When our pool cleaner meets a wall or step, something springy with rollers should touch first, below its tubes. That is this piece; 50,000 a year, for sun and chlorinated water.

Take s along the tubes and t square to them, from the foot's centre. The tubes lean at 45 degrees, so the floor is the line t = −s. The cleaner's soft disc reaches 204.5 mm ahead of the foot.

Two fixed clips take the ends. One has its mouth at s = 96, t = −27, entered toward −s. The other is at s = 554, t = −25, entered toward +s and open at its far end. Each has three 2.5 mm arches at 10 mm pitch, with a slot that narrows from 14.8 × 5.3 mm at the first to 14.4 × 4.9 mm at the third.

Provide for three rollers, each a split ball 28 mm across and 24 mm long with a 9.5 mm bore, closed round its axle. The owner should be able to shorten the piece by a centimetre or so. Each hop of the cleaner carries 0.6 N s.

A strap that bows out between the two clips gives both spring and reach. I choose HDPE, which bends into the clips by hand and lets the rollers turn on it without grease. It must be a grade stabilised against sunlight and chlorine, since plain HDPE goes brittle in the sun.

The strap is 14 × 4.5 mm, with a rib 4 mm wide and 3.2 mm high on its outer side to stiffen it. It bows to about t = −143. The second and third rollers then stand some 20 and 80 mm ahead of the disc's edge, measured to their centres.

For each roller the strap narrows to a neck 24.8 mm long, which leaves 0.8 mm of end play. The neck is a cross with round tips, 9 mm across, so it has no thick core to sink. Two of its arms run on into the strap.

The upper tongue has a second barb 13 mm from the first. Pushed on through the open clip, it shortens the strap. The piece is injection moulded on edge, ready bowed.

The part in FreeCAD (millimetres):

```python
"""Bumper strap. Ribbed on its outer side, with a cross-shaped neck for each roller; a second barb shortens it."""

import math
import FreeCAD as App
import Part
from FreeCAD import Vector

WALL = 2.5
DRAFT = 1
FINE_DRAFT = 0.6
PLAY = 0.25
MID_T = 23
ARCH_PITCH = 10
TAIL_CLIP = (96, -27)
TEE_CLIP_Z, TEE_CLIP_X = 6, 48
STRAP_THICK = 4.5
TONGUE = 2 * ARCH_PITCH - 0.3
BARB = 1.1
CATCH = WALL + 0.1
TONGUE_WINDOW = 1.5
SHORTEN = 13
FIXED_BARBS = [(CATCH, 1, 4.5)]  # place of the catching face, length of the crest, length of the nose
SETTING_BARBS = [(CATCH, 2.6, 1.9), (CATCH - SHORTEN, 5.4, 1.9)]
TEE_S = 548
BUMPER_WIDTH, BUMPER_RIB = 14, (4, 3.2)
BUMPER = [(121, TAIL_CLIP[1], 26), (128, -68, 80), (162, -116, 85), (228, -147, 110), (318, -134, 300), (438, -90, 400), (528, MID_T - TEE_CLIP_X, 25)]
ROLLERS_AT = (78, 147, 220)  # along the bumper from its lower clip
ROLLER_HALF_LENGTH = 12
ROLLER_BORE_D = 9.5
AXLE_ARM = 3.4
AXLE_D, NECK_HALF = ROLLER_BORE_D - 2 * PLAY, ROLLER_HALF_LENGTH + 0.4


def tan(degrees):
    return math.tan(math.radians(degrees))


def turn(before, corner, after):
    """The points where a line reaches, rounds and leaves a corner (x, y, radius), or just the corner (x, y)."""
    point = Vector(corner[0], corner[1], 0)
    if len(corner) == 2:
        return [point]
    radius = corner[2]
    back = (Vector(before[0], before[1], 0) - point).normalize()
    on = (Vector(after[0], after[1], 0) - point).normalize()
    half = back.getAngle(on) / 2
    reach = radius / math.tan(half)
    middle = (back + on).normalize() * (radius / math.sin(half) - radius)
    return [point + back * reach, point + middle, point + on * reach]


def edges_through(corners, closed):
    """The edges of a line through corners (x, y) or (x, y, radius)."""
    following = [*corners[1:], corners[0]]
    turns = [turn(*three) for three in zip([corners[-1], *corners[:-1]], corners, following)]
    edges = []
    for i, points in enumerate(turns):
        if len(points) == 3:
            edges.append(Part.Arc(*points).toShape())
        if closed or i < len(turns) - 1:
            edges.append(Part.LineSegment(points[-1], turns[(i + 1) % len(turns)][0]).toShape())
    return edges


def outline(corners, z=0):
    """A closed wire through corners (x, y) or (x, y, radius)."""
    return Part.Wire(edges_through(corners, True)).translated(Vector(0, 0, z))


def inset(corners, distance):
    """The corners of an outline, moved inwards with its sides."""
    following = [*corners[1:], corners[0]]
    anticlockwise = sum(a[0] * b[1] - a[1] * b[0] for a, b in zip(corners, following)) > 0
    inwards = distance if anticlockwise else -distance
    moved = []
    for before, corner, after in zip([corners[-1], *corners[:-1]], corners, following):
        x, y, *radius = corner
        u = Vector(x - before[0], y - before[1], 0).normalize()
        v = Vector(after[0] - x, after[1] - y, 0).normalize()
        step = inwards / (1 + u.dot(v))
        moved.append((x - step * (u.y + v.y), y + step * (u.x + v.x), *[r - distance for r in radius]))
    return moved


def oblong(x0, x1, y0, y1):
    return [(x0, y0), (x1, y0), (x1, y1), (x0, y1)]


def mirrored(half):
    """Corners on the +y side, followed by their images on the other."""
    return [*half, *[(x, -y, *radius) for x, y, *radius in reversed(half)]]


def drafted(corners, half, angle=FINE_DRAFT):
    """An outline drawn out to both sides, narrowing away from its plane."""
    narrow = inset(corners, half * tan(angle))
    return Part.makeLoft([outline(narrow, -half), outline(corners), outline(narrow, half)], True, True)


def waisted(corners, half, angle=FINE_DRAFT):
    """An opening through a piece that widens to both sides of the outline's plane, to the outline's size."""
    narrow = inset(corners, half * tan(angle))
    return Part.makeLoft([outline(corners, -half), outline(narrow), outline(corners, half)], True, True)


def clip_plane(s, t, inward, outward):
    """A clip's mouth in (s, t): x points the way the strap goes in, y away from the tubes."""
    axes = Vector(inward, 0, 0), Vector(0, outward, 0), Vector(0, 0, inward * outward)
    return App.Placement(Vector(s, t, 0), App.Rotation(*axes, "ZXY"))


BUMPER_ENDS = [clip_plane(*TAIL_CLIP, -1, -1), clip_plane(TEE_S + TEE_CLIP_Z, MID_T - TEE_CLIP_X, 1, -1)]


def strap_line(corners, ends, past):
    """The edges of a strap's centre line in (s, t), which runs past the mouths of its clips."""
    first, last = (end.multVec(Vector(past, 0, 0)) for end in ends)
    return edges_through([(first.x, first.y), *corners, (last.x, last.y)], False)


def trimmed(line, start, end):
    """The part of a line between two places, measured along it."""
    edges, passed = [], 0
    for edge in line:
        low, high = max(start - passed, 0), min(end - passed, edge.Length)
        if low < high:
            rate = (edge.LastParameter - edge.FirstParameter) / edge.Length
            edges.append(edge.Curve.toShape(edge.FirstParameter + low * rate, edge.FirstParameter + high * rate))
        passed += edge.Length
    return edges


def position_at(line, place):
    edge = trimmed(line, 0, place)[-1]
    return edge.valueAt(edge.LastParameter)


def swept(section, line):
    """A section swept along a line; its x points to the left of the line, its y along Z."""
    start = line[0].FirstParameter
    along, up = line[0].tangentAt(start), Vector(0, 0, 1)
    across = App.Placement(line[0].valueAt(start), App.Rotation(up.cross(along), up, along, "ZXY"))
    profile = outline(section).transformed(across.toMatrix())
    return Part.Wire(line).makePipeShell([profile], True, False)


def strap(corners, ends, width, last_barbs=FIXED_BARBS):
    """A flat strap with a tongue at each end, whose barbs stand on a springy bridge over a window."""
    line = strap_line(corners, ends, TONGUE + 1)
    half, face = width / 2, STRAP_THICK / 2
    edge = face - half * tan(DRAFT)
    section = [(face, 0), (edge, half, 1.2), (-edge, half, 1.2), (-face, 0), (-edge, -half, 1.2), (edge, -half, 1.2)]
    part = swept(section, line)
    for end, barbs in zip(ends, (FIXED_BARBS, last_barbs)):
        matrix = end.toMatrix()
        added = []
        for x, crest, nose in barbs:
            tip = x + crest + nose
            added.append(drafted([(x, face - 1), (tip, face - 1), (tip, face - 0.2), (x + crest, face + BARB), (x, face + BARB)], half - 1.5))
        # A pad opposite takes up the play in the first arch
        start = barbs[-1][0] - CATCH - 1
        added.append(drafted([(start, 1 - face), (CATCH + 3, 1 - face), (CATCH + 3, 0.2 - face), (CATCH, -face - 0.2), (start, -face - 0.2)], half - 1.5))
        part = part.multiFuse([piece.transformed(matrix) for piece in added])
        window = [(start - 4, TONGUE_WINDOW / 2, 0.6), (TONGUE - 3.2, TONGUE_WINDOW / 2, 0.6)]
        lead_in = [(TONGUE, face - 1), (TONGUE - 3, face + 1), (TONGUE + 3, face + 1)]
        for opening in (window, lead_in):
            part = part.cut(waisted(mirrored(opening), half + 0.5).transformed(matrix))
    return part.removeSplitter()


def roller_planes():
    """The rollers' places on the bumper; x is each one's axis."""
    line = strap_line(BUMPER, BUMPER_ENDS, 0)
    chords = [[position_at(line, at + way * ROLLER_HALF_LENGTH) for way in (-1, 1)] for at in ROLLERS_AT]
    return [App.Placement((a + b) * 0.5, App.Rotation(Vector(1, 0, 0), b - a)) for a, b in chords]


def roller_neck():
    """The axle of a roller: a cross with round tips, two of whose arms run out into the strap."""
    end, arm, radius = NECK_HALF + 0.5, AXLE_ARM / 2, AXLE_D / 2
    upright = drafted(oblong(-end, end, -arm, arm), radius + 1)
    corners = mirrored([(-end - 7, 1.5), (-end, radius + 0.3), (end, radius + 0.3), (end + 7, 1.5)])
    flat = Part.Face(outline(corners, -arm)).extrude(Vector(0, 0, 2 * arm))
    rod = Part.makeCylinder(radius, 60, Vector(-30, 0, 0), Vector(1, 0, 0))
    return upright.fuse(flat).common(rod).removeSplitter()


width, height = BUMPER_RIB
line = strap_line(BUMPER, BUMPER_ENDS, 0)
line = trimmed(line, 6, sum(edge.Length for edge in line) - 30)
bumper = strap(BUMPER, BUMPER_ENDS, BUMPER_WIDTH, SETTING_BARBS)
outer = -STRAP_THICK / 2 - height
bumper = bumper.fuse(swept(mirrored([(0, width / 2), (outer, width / 2, 1.5)]), line))
for plane in roller_planes():
    matrix = plane.toMatrix()
    bumper = bumper.cut(waisted(oblong(-NECK_HALF, NECK_HALF, -12, 12), BUMPER_WIDTH / 2 + 0.5).transformed(matrix))
    bumper = bumper.fuse(roller_neck().transformed(matrix))

result = bumper.removeSplitter()
Part.show(result)
```
